Inside a floor-cleaning robot's steel frame, 380 mm wide between its side plates and reaching from y -198 to 330 (x left, y back from the middle, z above the floor), a shelf carries a front water tank at z 420 and, behind y 44, a rear one at z 555: 706 N of water, 412 N of it in front. Fittings hang through at (-110, -150) and (122, -150), up to 40 mm wide, pipe grommets 56 mm wide at (±84, 156), and the rear tank's sump, 45 mm in radius with its blend, at (162, 112), reaching toward the left plate. A suction motor hangs from three M5 studs, 80 mm from (-84, 156) at 60, 180 and 300 degrees from x, an actuator pulls or pushes with up to 900 N, 25 mm behind the step between the levels, cables pass at (±150, 300), and 300 shelves are made a year for this damp place.

One sheet can do both levels: 4 mm S235, laser-cut, bent twice to a step, welded in and powder-coated with the frame. The sides and ends reach the frame's plates, so every edge can be welded.

The front level spans 380 mm and is 238 mm deep. Taken as freely supported, 412 N x 380 / 8 over a section of 635 mm³ gives 31 MPa, so it needs no ribs. The step, 135 mm high, works as a deep beam across the frame. That is why the actuator may hang there: 900 N at mid-span adds about 7 MPa in its plane. How far the 25 mm offset bends the sheet locally is to be tested.

Openings are a little larger than what passes: 46 mm for the fittings, 60 mm for the pipe grommets. The sump's opening has a 48 mm radius and runs out through the left edge, which lies only 28 mm from its centre. The studs' holes are reamed to 5 mm, and the cable ports are 40 mm.

The part in build123d (millimetres):

```python
"""Shelf."""

import math
from build123d import *

DRAIN_AT = (112, 556)  # y, z of the rear tank's drain
PORT_D = 40
FRAME_T = 4
FRAME_X = 190
FRAME_FRONT = -198
FRAME_REAR = 330
SHELF_LOW, SHELF_HIGH, SHELF_STEP = 420, 555, 40
SHELF_PORT = (150, 300)
SUMP_X, SUMP_R, SUMP_BLEND = 162, 39, 6  # x, radius and blend of the small bowl round that drain, under the tank's floor
OUTLET_AT = (-110, -150)
OVERFLOW_AT = (122, -150)
PIPE_Y = 156
INLET_X = 84
AIR_X = -84
GROMMET_D = 48
SUCTION_EARS = [(AIR_X + 80 * math.cos(math.radians(a)), PIPE_Y + 80 * math.sin(math.radians(a))) for a in (60, 180, 300)]
Z = Vector(0, 0, 1)
SIDES = (1, -1)
CUT = Mode.SUBTRACT
FOOT = (Align.CENTER, Align.CENTER, Align.MIN)


def seat(at, way, across=None):
    """A place whose z points along way."""
    return Location(Plane(origin=at, x_dir=across, z_dir=way))


def holes(spots, way, d, depth):
    with Locations(*[seat(at, way) for at in spots]):
        Cylinder(d / 2, depth, align=FOOT, mode=CUT)


def outline(points, plane=Plane.XY):
    """A closed sketch through (u, v) or (u, v, corner radius)."""
    corners, ends = [Vector(*p[:2]) for p in points], []
    for k, p in enumerate(corners):
        a, b = (corners[k - 1] - p).normalized(), (corners[(k + 1) % len(corners)] - p).normalized()
        r, half = points[k][2] if len(points[k]) > 2 else 0, math.radians(a.get_angle(b)) / 2
        ends.append([p + a * (r / math.tan(half)), p + (a + b).normalized() * (r / math.sin(half) - r), p + b * (r / math.tan(half))] if r else [p])
    with BuildSketch(plane) as shape:
        with BuildLine():
            for before, here in zip(ends[-1:] + ends, ends):
                if (before[-1] - here[0]).length > 1e-6:
                    Line(before[-1], here[0])
                if len(here) > 1:
                    ThreePointArc(*here)
        make_face()
    return shape.sketch


def pad(u0, u1, v0, v1, r, plane=Plane.XY):
    return outline([(u0, v0, r), (u1, v0, r), (u1, v1, r), (u0, v1, r)], plane)


def folded(points, t, r, plane):
    """The section of a bent sheet, from the corners of its middle line and the inner radius."""
    line = [Vector(*p) for p in points]
    ways = [(b - a).normalized() for a, b in zip(line, line[1:])]
    sides = {1: [], -1: []}
    for p, a, b in zip(line, ways[:1] + ways, ways + ways[-1:]):
        mitre, turn = Z.cross(a + b) / (1 + a.dot(b)), a.cross(b).Z
        for side, edge in sides.items():
            q = p + mitre * (side * t / 2)
            edge.append((q.X, q.Y, 0 if abs(turn) < 1e-9 else r if turn * side > 0 else r + t))
    return outline(sides[1] + sides[-1][::-1], plane)


def level(z):
    return Plane.XY.offset(z)


def pairs(spots):
    return [(side * x, *rest) for side in SIDES for x, *rest in spots]


low, high, step, room = SHELF_LOW - FRAME_T / 2, SHELF_HIGH - FRAME_T / 2, SHELF_STEP + FRAME_T / 2, SUMP_R + SUMP_BLEND + 3
with BuildPart() as shelf:
    extrude(folded([(FRAME_FRONT, low), (step, low), (step, high), (FRAME_REAR, high)], FRAME_T, FRAME_T, Plane.YZ), amount=FRAME_X, both=True)
    holes([(x, PIPE_Y, SHELF_HIGH) for x in (INLET_X, AIR_X)], -Z, GROMMET_D + 12, FRAME_T)
    holes([(*p, SHELF_HIGH) for p in SUCTION_EARS], -Z, 5, FRAME_T)
    holes([(*OUTLET_AT, SHELF_LOW), (*OVERFLOW_AT, SHELF_LOW)], -Z, 46, FRAME_T)
    extrude(pad(SUMP_X - room, FRAME_X + 2 * room, DRAIN_AT[0] - room, DRAIN_AT[0] + room, room, level(SHELF_HIGH)), amount=-FRAME_T, mode=CUT)  # the sump hangs through
    holes(pairs([(*SHELF_PORT, SHELF_HIGH)]), -Z, PORT_D, FRAME_T)

result = shelf.part
```
